The drone's battery is a 2.3 kg pack that the crew lifts out by hand, gloves on. You are designing its lid.

Heights are from the rim of the case below; x is along the pack, from its middle. The case is 174.4 x 96.8 mm outside at the rim, with walls of 1.5 mm, and the lid is bonded to it for good.

- A grip plate, 74 x 28 mm, lies on top in the middle, along x, held by two 2.9 mm tapping screws at x ±24. Fingers hook under its long edges.
- A push button with a 12 mm barrel stands at x -66.
- Circuit parts below reach height 9.6 over the middle 72 x 50 mm.
- The aircraft's latch swings over the rear edge at height 27.2 and holds the pack down.

Lithium cells inside: the lid must not feed a fire. Rain, -20 to 50 C. 300 a year.

Fingers need room under the grip without the lid growing past the latch at 27.2 mm. So the lid is 27 mm high, and two wells, 84 x 28 mm and 13 deep, are sunk beside a 16 mm bridge. The grip lies on the bridge and overhangs each well by 6 mm, which leaves 22 mm for gloved fingers. Under the wells 2.9 mm stays free above the circuit parts.

Without a drain each well would hold some 29 ml of rain, and once that froze no finger would get under the grip. So a gutter, 6 mm wide at its floor and open at the top, leads from each well out through the lid's end at x +87. It starts 1 mm below the well's floor and falls 1 mm more on the way, with the same 1.5 mm wall round it. Some 3 mm of water may still cling to the well's floor, which leaves 10 of its 13 mm free. The gutter draws upward like the well. Its underside begins at x 36.5, just past the circuit parts, and falls from height 11.5 to 10.5; the button stands at the other end.

PC-ABS in its V0 grade puts itself out and takes knocks in the cold. Deep wells in a thin wall are a moulder's shape, and the tool is simple enough for 300 a year: everything draws up or down. The wall is 1.5 mm at the top and round the wells, and about 2.5 at the sides, where it runs on into the lip.

A lip, 1 mm thick and 2.4 deep, enters the case and carries the adhesive. Lifted with a 3 g jerk, the pack pulls 68 N; over some 1,300 mm2 of lip that is about 0.05 MPa. Two bosses under the bridge take the grip's screws, with their roots rounded. The button has a 12.2 mm hole.

The model, in CadQuery:

```python
"""Battery lid."""

import math
import cadquery as cq

WALL = 1.5
DRAFT = 0.7
CORNER_R = WALL / 2
PANEL_THREAD = 12
BATTERY_L = 173
BATTERY_W = 95.4
TUB_H = 80
LID_H = 27
PACK_DRAFT = 0.5
PACK_LIP = 1
PACK_LIP_H = 2.4
POWER_BUTTON_X = -66
WELL_L = 84
WELL_W = 28
WELL_H = 13
GRIP_W = 16
GRIP_SCREW_X = 24
GUTTER_W = 6
GUTTER_STEP = 1  # from the well's floor down to the gutter's
GUTTER_LEAN = 1.2  # degrees, which make 1 mm on the way out


def tan(degrees):
    return math.tan(math.radians(degrees))


def at_height(z):
    return cq.Workplane("XY", origin=(0, 0, z))


def rounded_rect(length, width, r):
    return cq.Sketch().rect(length, width).vertices().fillet(r)


def pack_plan(z, inset=0.0):
    """The tub's outline at z; it widens upward by its draft."""
    grow = z * tan(PACK_DRAFT) - inset
    return rounded_rect(BATTERY_L + 2 * grow, BATTERY_W + 2 * grow, 3 + grow)


def gutters(wall=0):
    """They drain the finger wells through the lid's end; with a wall, the troughs round them."""
    gutter = (
        cq.Workplane("XY", origin=(WELL_L / 2, 0, -wall))  # long enough to pass the lid's end
        .placeSketch(rounded_rect(WELL_L + 2 * wall, GUTTER_W + 2 * wall, 2 + wall))
        .extrude(LID_H, taper=-2)
        .faces("<Z")
        .edges()
        .fillet(CORNER_R)
        .rotate((0, 0, 0), (0, 1, 0), GUTTER_LEAN)
    )
    return [
        gutter.translate((WELL_L / 2 - 4, side * (WELL_W + GRIP_W) / 2, LID_H - WELL_H - GUTTER_STEP))
        for side in (1, -1)
    ]


def lid_skin(wall=0):
    """The lid; with a wall, the room inside it, which goes on through the lip."""
    inset = wall * (1 + (0.05 + PACK_LIP) / WALL)
    low = -PACK_LIP_H if wall else 0
    well = rounded_rect(WELL_L + 2 * wall, WELL_W + 2 * wall, 7 + wall)
    well_y = (WELL_W + GRIP_W) / 2
    rim_x = WELL_L / 2 + 2 * WALL
    rim_y = WELL_W + GRIP_W / 2 + 2 * WALL
    skin = (
        at_height(low)
        .placeSketch(pack_plan(TUB_H + low, inset))
        .extrude(LID_H - wall - low, taper=DRAFT)
        .faces(">Z")
        .edges()
        .fillet(CORNER_R if wall else 3)
    )
    # two finger wells, with the grip between them
    skin = (
        skin.copyWorkplane(at_height(LID_H))
        .placeSketch(
            well.moved(cq.Location((0, well_y, 0))),
            well.moved(cq.Location((0, -well_y, 0))),
        )
        .cutBlind(-WELL_H - wall, taper=2)
    )
    # the wells' floors, then their rims
    skin = skin.faces("|Z").faces(">Z[-2]").edges().fillet(CORNER_R + wall)
    skin = (
        skin.faces(">Z")
        .edges(cq.selectors.BoxSelector((-rim_x, -rim_y, 0), (rim_x, rim_y, LID_H + 1)))
        .fillet(CORNER_R if wall else CORNER_R + WALL / 2)
    )
    for gutter in gutters(wall):
        skin = skin.cut(gutter)
    return skin


grip_screws = [(GRIP_SCREW_X, 0), (-GRIP_SCREW_X, 0)]

# the lip that is bonded into the tub
lip = at_height(0).placeSketch(pack_plan(TUB_H, WALL + 0.05)).extrude(-PACK_LIP_H, taper=PACK_DRAFT)

lid = lid_skin().union(lip).cut(lid_skin(WALL))

# screw bosses under the grip, with rounded roots
lid = (
    lid.copyWorkplane(at_height(LID_H - 1))
    .pushPoints(grip_screws)
    .circle(6.2 / 2)
    .extrude(-8.5, taper=DRAFT)
    .edges(
        cq.selectors.BoxSelector(
            (-GRIP_SCREW_X - 1, -1, LID_H - WALL - 0.1),
            (GRIP_SCREW_X + 1, 1, LID_H - WALL + 0.1),
        )
    )
    .fillet(CORNER_R)
)

# grip pilots and the power button's hole
lid = lid.copyWorkplane(at_height(LID_H)).pushPoints(grip_screws).hole(2.3, 8)
lid = lid.copyWorkplane(at_height(LID_H)).pushPoints([(POWER_BUTTON_X, 0)]).hole(PANEL_THREAD + 0.2)

result = lid
```
